Grippers are bolted to this flange, the last turning piece of a robot arm for 7 kg. Datum: the reducer's output face.

- Tool side, 14 mm out: ISO 9409-1-40-4-M6, that is a 50 mm spigot, a 25 mm recess 6 mm deep, four M6 on a 40 mm circle and a 6 mm pin hole.
- Reducer side: an output 40 mm across, which is to centre the flange over 2.5 mm; six M4 threads on a 17 mm circle, and a 3 mm pin on a 30 mm circle.
- A lip seal runs on the 50 mm diameter, from -2.5 to 2.5 mm.
- To set zero, a 5 mm key lies across the fixed ring round the flange. Its underside is 3 mm out and its end reaches in to 20.5 mm from the axis.
- Torque peaks at 23 N m about the axis and 29 N m across it.
- Grippers are changed often, for years.

Yearly need: 400.

Threads that see many gripper changes, and a rim that a seal rubs on, speak for steel rather than aluminium. I take C45, turned from bar, drilled and reamed on the mill, then blackened, which hardly changes the fits. Before it goes to the mill, its 50 mm diameter is plunge-ground to Ra 0.2 to 0.8 µm, as the fine spiral that turning leaves could carry grease past the seal's lip.

The body is a plain 50 mm cylinder from -2.5 to 14 mm, so spigot and seal track are one diameter. A 40 mm recess in its back slips over the reducer's output.

The six M4 screws go in from the tool side. Their heads sink into the floor of the 25 mm recess, with 4 mm of steel under them, and so stay below any gripper's boss. At about 6 kN each they hold 6 × 6,000 × 0.15 × 0.0085 = 46 N m by friction, twice the peak.

The M6 threads are 8 mm deep and blind. The keyway runs 11 mm down the side from the tool face and stops at 3 mm, just short of the seal's track.

CAD program (CadQuery, mm):

```python
"""Tool flange."""

import math
import cadquery as cq

WRIST = 78  # wrist centre to the tool face
LEAD = 0.5  # lead-in chamfer
PIN_PRESS = 0.02  # off the reamer for a hardened pin that has to stay in
PITCH = 1
CLEARANCE = 4.5
HEAD = 7
ZERO_W = 5  # a keyway for the zero key on each side of each joint's seam
ZERO_FLOOR = 20.5  # from the axis, the same for both; parallel flanks of about 2 mm or more stand above the round floor
WRIST_FRONT = 52
NOSE_L = 17
NOSE_KEYWAY = 2
TOOL_SPIGOT, TOOL_RECESS, TOOL_RECESS_DEPTH, TOOL_PCD, TOOL_M, TOOL_PIN = 50, 25, 6, 40, 6, 6  # ISO 9409-1-40-4-M6
OUTPUT, OUT_PCD, OUT_SCREWS = 40, 17, 6
PILOT = 2.5
WEB = 4  # under the screws of each output
OUTPUT_DOWEL = (3, 10)  # one clocks each output to its link
TOOL_DOWEL_PCD = 30
SEAT = 50
FACE = SEAT + 14
TOOL_FACE = WRIST - FACE
RECESS_FLOOR = TOOL_FACE - TOOL_RECESS_DEPTH


def turned(profile):
    """A solid of revolution about z, from (radius, z) corners."""
    return cq.Workplane("XZ").polyline(profile).close().revolve(360, (0, 0, 0), (0, 1, 0))


def tapped(m, depth):
    core, floor = (m - PITCH) / 2, depth + 2 * PITCH
    tip = floor + core * math.tan(math.radians(20))
    return turned([(0, 0.2), (m / 2, 0.2), (m / 2, -depth), (core, -depth), (core, -floor), (0, -tip)])


def reamed(d, depth):
    r = d / 2
    tip = depth + 1 + r * math.tan(math.radians(20))
    return turned([(0, 0.2), (r, 0.2), (r, -depth), (r - 0.1, -depth), (r - 0.1, -depth - 1), (0, -tip)])


spigot, pilot, recess = TOOL_SPIGOT / 2, OUTPUT / 2, TOOL_RECESS / 2
blank = turned([
    (spigot - LEAD, -PILOT),
    (spigot, -PILOT + LEAD),
    (spigot, TOOL_FACE - LEAD),
    (spigot - LEAD, TOOL_FACE),
    (recess + LEAD, TOOL_FACE),
    (recess, TOOL_FACE - LEAD),
    (recess, RECESS_FLOOR),
    (0, RECESS_FLOOR),
    (0, 0),
    (pilot, 0),
    (pilot, -PILOT + LEAD),
    (pilot + LEAD, -PILOT),
])

# output screws, with a flat seat for each head
piece = (
    blank.workplane(offset=0).newObject(blank.vals())
    if False
    else cq.Workplane("XY", origin=(0, 0, RECESS_FLOOR)).add(blank.val())
)
piece = (
    piece.polarArray(OUT_PCD / 2, 0, 360, OUT_SCREWS)
    .cboreHole(CLEARANCE, HEAD + 0.5, RECESS_FLOOR - WEB)
)

# A keyway in the rim of a joint's face. When a key, DIN 6885 A 5 x 5, lies between its flanks
# and its twin's across the seam, the axis stands at zero.
notch_depth = WRIST - WRIST_FRONT - NOSE_L + NOSE_KEYWAY
notch = (
    cq.Workplane("XY", origin=(0, 0, TOOL_FACE - notch_depth))
    .center(ZERO_FLOOR + 1.5 * ZERO_W, 0)
    .slot2D(3 * ZERO_W, ZERO_W)
    .extrude(notch_depth + 0.2)
)
piece = piece.cut(notch)

# tool screws and pin
tap = tapped(TOOL_M, 8).translate((TOOL_PCD / 2, 0, TOOL_FACE))
for k in range(4):
    piece = piece.cut(tap.rotate((0, 0, 0), (0, 0, 1), 45 + 90 * k))
piece = piece.cut(reamed(TOOL_PIN, 6).translate((-TOOL_PCD / 2, 0, TOOL_FACE)))

# output dowel, between two screws
dowel = (
    reamed(OUTPUT_DOWEL[0] - PIN_PRESS, OUTPUT_DOWEL[1] / 2)
    .rotate((0, 0, 0), (0, 1, 0), 180)
    .translate((TOOL_DOWEL_PCD / 2, 0, 0))
    .rotate((0, 0, 0), (0, 0, 1), 180 / OUT_SCREWS)
)
result = piece.cut(dowel)
```
